- The fixed nut that turns a handwheel's rotation into a valve stem's lift.
- Datum: underside of the yoke's boss, on the stem's axis.
- Boss: 40 mm high, threaded M44x2 for the lower 27 mm, then counterbored 50.2 mm to the top. The nut goes in from above.
- Lock screw: M6, cone point, through the boss's side at 33.5 mm. It must hold the nut at whatever angle it ends up.
- Stem: hardened steel, Tr26x5, right-hand, passing right through. Clockwise from above drives it down.
- Thrust: 28.8 kN upwards while shutting, up to 22.8 kN downwards when opening.
- Occasional turning by hand; greased at services, but the grease may wear thin.
- 1,500 a year.

A steel stem on thin grease needs a nut that won't seize to it, so this is phosphor bronze, turned from bar. It fills the boss's 40 mm, about 1.5 thread diameters. After the 2 mm countersinks some seven turns work, and 28.8 kN over about 1,330 mm² of flank is 22 MPa.

Outside, M44x2 takes the upward thrust and a 50 mm collar, 13 mm high, takes the downward pull on its shoulder. A groove ends the thread cleanly, so the collar seats.

Shutting drags the nut tighter; opening could unscrew it. A V-groove 2 mm deep runs all round the collar, so the lock screw finds it at any angle. The groove sits 0.2 mm above the screw's axis. The point therefore bears on its lower flank and wedges the nut down. Two 4 mm holes in the top take a pin spanner.

The part in FreeCAD (millimetres):

```python
"""Stem nut."""

import math
import FreeCAD as App
import Part
from FreeCAD import Vector

NECK_TOP = 160
LEDGE_Z = 0
FLANGE_GAP = 5
BONNET_Z = NECK_TOP + FLANGE_GAP
BOSS_BOTTOM = 184
BOSS_TOP = 224
SCREW_D = 26
LEAD = 5
STROKE = 30
THREAD_FLAT = 1.8
THREAD_CREST_PLAY = 0.25
FLANK = 15
SEAT_RING_H = 10
SEAT_H = 2
THRUST_T = 5
THRUST_Z = 14
RUNOUT_W = 4
RUNOUT_DEPTH = 1.5
STEM_NUT_THREAD, STEM_NUT_D, STEM_NUT_COLLAR_H = 44, 50, 13  # M44x2
VEE_DEPTH, VEE_FLOOR, VEE_RISE = 2, 1.1, 0.2  # groove round the collar: at any angle the lock screw bears on its lower flank and wedges the nut down
KEY_HOLE_D, KEY_HOLE_DEPTH, KEY_PCD = 4, 6, 39  # for a pin spanner
NUT_MOUTH_D, NUT_MOUTH_H = 27, 2  # countersinks that blunt the thread's ends
DISC_Z = LEDGE_Z + SEAT_RING_H - SEAT_H
STEM_Z = DISC_Z + THRUST_Z + THRUST_T
STEM_NUT_Z = BONNET_Z + BOSS_BOTTOM
STEM_THREAD_Z = STEM_NUT_Z - STROKE - LEAD - STEM_Z
STEM_NUT_L = BOSS_TOP - BOSS_BOTTOM
NUT_GROOVE_Z = (STEM_Z + STEM_THREAD_Z + LEAD / 2 - STEM_NUT_Z) % LEAD
YOKE_LOCK_Z = BOSS_TOP - STEM_NUT_COLLAR_H / 2
VEE_Z, VEE_R = YOKE_LOCK_Z - BOSS_BOTTOM + VEE_RISE, STEM_NUT_D / 2 - VEE_DEPTH


def outline(points):
    """A closed wire in the XZ plane through points, (radius, height)."""
    return Part.makePolygon([Vector(x, 0, z) for x, z in points + points[:1]])


def turned(points):
    """A solid about z from its half section, (radius, height); its seam is on -x."""
    solid = Part.Face(outline(points)).revolve(Vector(0, 0, 0), Vector(0, 0, 1), 360)
    return solid.rotated(Vector(0, 0, 0), Vector(0, 0, 1), 180)


def thread(root, mouth, turns):
    """A trapezoidal groove of so many turns, from the radius of its root to that of its mouth; it starts on +x at z = 0."""
    wide = THREAD_FLAT / 2 + abs(mouth - root) * math.tan(math.radians(FLANK))
    section = [(root, -THREAD_FLAT / 2), (mouth, -wide), (mouth, wide), (root, THREAD_FLAT / 2)]
    helix = Part.Wire(Part.makeLongHelix(LEAD, turns * LEAD, root, 0).Edges)
    return helix.makePipeShell([outline(section)], True, True)


def vee():
    """The corners of the lock screw's groove, from below."""
    lower, upper = VEE_Z - VEE_FLOOR / 2, VEE_Z + VEE_FLOOR / 2
    return [(STEM_NUT_D / 2, lower - VEE_DEPTH), (VEE_R, lower), (VEE_R, upper), (STEM_NUT_D / 2, upper + VEE_DEPTH)]


bore, collar = (SCREW_D - LEAD) / 2, STEM_NUT_L - STEM_NUT_COLLAR_H
r, neck = STEM_NUT_THREAD / 2, STEM_NUT_THREAD / 2 - RUNOUT_DEPTH
nut = turned([(bore, NUT_MOUTH_H), (NUT_MOUTH_D / 2, 0), (neck, 0), (r, r - neck), (r, collar - RUNOUT_W), (neck, collar - RUNOUT_W), (neck, collar),
              (STEM_NUT_D / 2, collar), *vee(), (STEM_NUT_D / 2, STEM_NUT_L), (NUT_MOUTH_D / 2, STEM_NUT_L), (bore, STEM_NUT_L - NUT_MOUTH_H)])
groove = thread(SCREW_D / 2 + THREAD_CREST_PLAY, bore - 0.5, STEM_NUT_L // LEAD + 3)
nut = nut.cut(groove.translated(Vector(0, 0, NUT_GROOVE_Z - 2 * LEAD)))
key_holes = [
    Part.makeCylinder(KEY_HOLE_D / 2, KEY_HOLE_DEPTH, Vector(x, 0, STEM_NUT_L - KEY_HOLE_DEPTH))
    for x in (KEY_PCD / 2, -KEY_PCD / 2)
]

result = nut.cut(key_holes)
Part.show(result)
```
